The rear cover of an actuator is a short square tube, and both its ends must keep out dust and splashes to IP54. Each end has a rebate round its opening, 1 mm deep and 1.7 mm wide. The opening is 75 mm square, with its corners cut by an 89.6 mm circle and rounded to 3 mm. A flat aluminium face closes on it, pulled down by four M3 screws outside the rebate until metal meets metal.

Please design the seal for that rebate. It should stay in place while the fitter turns the cover over, and stand about 95 °C. Each actuator takes two, which makes 2,000 a year.

Four small screws, far apart, can't squeeze a hard seal evenly, so this one is soft: closed-cell EPDM foam, 1.5 mm thick. When the metal faces meet it is pressed into the 1 mm deep rebate, squeezed by a third. The depth of the rebate sets that squeeze, not the fitter's hand.

It follows the opening's outline with a web 1.5 mm wide, which leaves 0.2 mm of the rebate free for the foam to spread and for easy laying. An adhesive back holds it while the cover is handled.

The ring is cut by laser from sheet, because a web this narrow is too slim for a steel-rule die.

The model, in CadQuery:

```python
"""Gasket. Closed-cell EPDM foam with an adhesive back."""

import cadquery as cq

ROOM = 75
ROOM_CORNER_D = 89.6
ROOM_R = 3
GASKET_T = 1.5
GASKET_W = 1.5


def trimmed_square(width, corner_d, radius):
    """A square whose corners are cut by a circle."""
    disc = cq.Workplane("XY").circle(corner_d / 2).extrude(GASKET_T)
    return (
        cq.Workplane("XY")
        .rect(width, width)
        .extrude(GASKET_T)
        .intersect(disc)
        .edges("|Z")
        .fillet(radius)
    )


def room_outline(wider=0):
    """The room inside the cover, made wider all round."""
    return trimmed_square(ROOM + 2 * wider, ROOM_CORNER_D + 2 * wider, ROOM_R + wider)


gasket = room_outline(GASKET_W).cut(room_outline())

result = gasket
```
